- Job: hold two battery connectors still while a cassette of packs is pushed on to them from behind.
- Datum: centreline y = 0; z = 0 at the connectors' axis; x = 0 at the front face of a frame bar, x aft.
- Frame bar: 8 mm square, centred at z = 27, with M3 threads at y = ±50 that open forward.
- Connectors: floating blind-mate type, flanges against the plane x = 0, pointing aft, centred at y = ±32.5. Each has M3 threads 18 mm to either side and a 24 × 10 mm rear body that passes forward. The cassette has 0.5 mm of side play each way in its rails.
- Two beams rest on the bar's top, at z = 31, and run forward over this part.
- Load: a hand's push of up to 100 N forward, on both connectors together.
- Vibration, 0 to 40 °C; 50 a year.

Bar face and connector flanges share the plane x = 0, so a flat plate in front of the bar joins them without a bend. It is laser-cut from 6061-T6, 116 mm wide and 41 mm high. Its top edge stops at z = 31, level with the bar, and so stays under the beams.

The push acts 27 mm below the bar's screws and tries to swing the plate forward. At the screw line this bends it by 2,700 N mm. With 3 mm of thickness and the two holes taken off, the section has 164 mm³, so the stress is about 16 MPa.

The top edge bears on the bar only 4 mm above the screws. They therefore feel 100 × 31 / 4 = 775 N between them, which two M3 screws carry easily.

Each connector body passes through a 25 × 11 mm window, 0.5 mm clear all round. The screw holes are 3.4 mm, so before tightening the connectors can be shifted 0.2 mm any way on the plate, and the plate 0.2 mm sideways or down on the bar (the beams stop it going up), for a first line-up with the packs. The cassette can still slide in 0.5 mm to either side, and the connectors' own float has to take that up: rigid ones won't do.

The part in CadQuery (millimetres):

```python
"""Dock plate. Holds the two connectors on to which the battery cassette slides.

x runs across (the brief's y), y up with the connectors' axis at y = 259, and z aft: the face z = 3 lies on the brief's plane x = 0.
"""

import cadquery as cq

CROSS_BAR = 8
CROSS_BAR_Z = 286
NOSE_BEAM_Z = CROSS_BAR_Z + CROSS_BAR / 2
PACK_Y = 32.5
DOCK_Z = 259
DOCK_T = 3
DOCK_SCREWS = 50
CONNECTOR_SCREWS = 18
BOTH = (1, -1)
CLEAR = {2: 2.4, 2.5: 2.9, 3: 3.4, 4: 4.5, 5: 5.5, 6: 6.6}

DOCK_HOLES = [(side * DOCK_SCREWS, CROSS_BAR_Z) for side in BOTH]
CONNECTOR_HOLES = [(side * PACK_Y + end * CONNECTOR_SCREWS, DOCK_Z) for side in BOTH for end in BOTH]

windows = (
    cq.Workplane("XY")
    .pushPoints([(side * PACK_Y, DOCK_Z) for side in BOTH])
    .rect(25, 11)
    .extrude(DOCK_T)
    .edges("|Z")
    .fillet(2)
)

result = (
    cq.Workplane("XY")
    .moveTo(0, (DOCK_Z - 10 + NOSE_BEAM_Z) / 2)
    .rect(2 * 58, NOSE_BEAM_Z - (DOCK_Z - 10))
    .extrude(DOCK_T)
    .edges("|Z")
    .fillet(4)
    .cut(windows)
    .faces(">Z")
    .workplane(origin=(0, 0, 0))
    .pushPoints(DOCK_HOLES + CONNECTOR_HOLES)
    .hole(CLEAR[3])
)
```
